This part closes the underside of a patrol robot's chassis and carries the battery, which is lifted in from below together with it. Measured from the middle of the frame's flat underside (x aft, y right), the frame has M5 nuts at x ±232, y ±60. The battery weighs 13 kg, measures 245 x 185 mm, stands 35 mm below that underside and has M5 threads at x ±100, y ±75; a plug beside it has two more at x 155 and 189, y 0. A charging socket and a main switch, both with M12 necks, face left at x 99 and 124, 15 mm down. Air must leave on the same side through a 72 x 20 mm membrane, water must drain, and steps load everything with 4 g. Nothing may hang more than 45 mm below the frame. We need 60 a year.

The pan has to carry about 15 kg at 4 g, 590 N, and stay shallow. I fold it from 2 mm aluminium 5052, which bends well and resists spray. A lip at each end lies against the frame and takes the four screws. The screws stand 18 mm from the end wall's middle, so each lip bends with 295 x 18 = 5.3 N m. Over its 250 mm width that is about 32 MPa, and more close to the screws, in a sheet that yields near 190.

The long sides are folded up to 0.5 mm below the frame and stiffen the floor. All walls stop 6 mm short of the corners, so the folds don't meet and water runs out there. The bottom lies 37 mm below the frame, which leaves room for screw heads. The left wall has two 12.3 mm holes for the necks, and a 66 x 8 mm air slot that the membrane covers from inside.

The part in CadQuery (millimetres):

```python
"""Belly pan."""

import cadquery as cq

SIDES = (-1, 1)
CLEAR = {3: 3.4, 4: 4.5, 5: 5.5, 6: 6.6, 8: 9}  # clearance holes, ISO 273
BEND_R = 3
FLOOR_Z = 101
BELLY_X, BELLY_Y, BELLY_Z, BELLY_FLANGE, BELLY_T = 215, 131, 64, 28, 2
BELLY_SCREWS = [(s * (BELLY_X + 17), t * 60) for s in SIDES for t in SIDES]
SOCKET_AT, SOCKET_D, BREAKER_X, BELLY_SLOT = (99, 86), 12, 124, (52, 66, 8)  # the slot's x, length and width
BATTERY_FEET = (200, 150)
BATTERY_Z = BELLY_Z + BELLY_T
DRAWER_X = 172
DRAWER_FEET = 34


def grid(dx, dy):
    return [(s * dx / 2, t * dy / 2) for s in SIDES for t in SIDES]


def bend(sheet, along):
    """Rounds the folds of a sheet, first inside and then outside."""
    for r, heights in (
        (BEND_R, (BATTERY_Z, FLOOR_Z - BELLY_T)),
        (BEND_R + BELLY_T, (BELLY_Z, FLOOR_Z)),
    ):
        sheet = (
            sheet.edges(along)
            .filter(
                lambda e: abs(e.Center().x) < BELLY_X + 1
                and any(abs(e.Center().z - h) < 0.1 for h in heights)
            )
            .fillet(r)
        )
    return sheet


PLUG_SCREWS = [(DRAWER_X + s * DRAWER_FEET / 2, 0) for s in SIDES]


def make_belly_pan():
    """Comes down with the battery, the main switch and the plug on it. Its corners drain the chassis, and its slot lets the air out.

    Here z counts from the ground: the frame's underside lies at z = 101. x and y are the brief's.
    """
    x, y, zone = BELLY_X - BELLY_T, BELLY_Y - BELLY_T, BELLY_T + BEND_R + 1
    rim, under, edge = BELLY_X + BELLY_FLANGE, FLOOR_Z - BELLY_T, FLOOR_Z - 0.5
    hat = [
        (-rim, under), (-BELLY_X, under), (-BELLY_X, BELLY_Z),
        (BELLY_X, BELLY_Z), (BELLY_X, under), (rim, under),
        (rim, FLOOR_Z), (x, FLOOR_Z), (x, BATTERY_Z),
        (-x, BATTERY_Z), (-x, FLOOR_Z), (-rim, FLOOR_Z),
    ]
    trough = [
        (-BELLY_Y, edge), (-BELLY_Y, BELLY_Z), (BELLY_Y, BELLY_Z), (BELLY_Y, edge),
        (y, edge), (y, BATTERY_Z), (-y, BATTERY_Z), (-y, edge),
    ]
    length, width = BELLY_X - zone, BELLY_Y - zone
    ends = cq.Workplane("XZ", origin=(0, width, 0)).polyline(hat).close().extrude(2 * width)
    walls = cq.Workplane("YZ", origin=(-length, 0, 0)).polyline(trough).close().extrude(2 * length)
    pan = bend(ends, "|Y").union(bend(walls, "|X"))

    screws = (
        cq.Workplane("XY", origin=(0, 0, BELLY_Z))
        .pushPoints(BELLY_SCREWS + grid(*BATTERY_FEET) + PLUG_SCREWS)
        .circle(CLEAR[5] / 2)
        .extrude(FLOOR_Z - BELLY_Z)
    )
    openings = (
        cq.Workplane("XZ", origin=(0, -BELLY_Y, 0))
        .pushPoints([SOCKET_AT, (BREAKER_X, SOCKET_AT[1])])
        .circle((SOCKET_D + 0.3) / 2)
        .pushPoints([(BELLY_SLOT[0], SOCKET_AT[1])])
        .slot2D(*BELLY_SLOT[1:])
        .extrude(-BELLY_T)
    )
    return pan.cut(screws).cut(openings)


result = make_belly_pan()
```
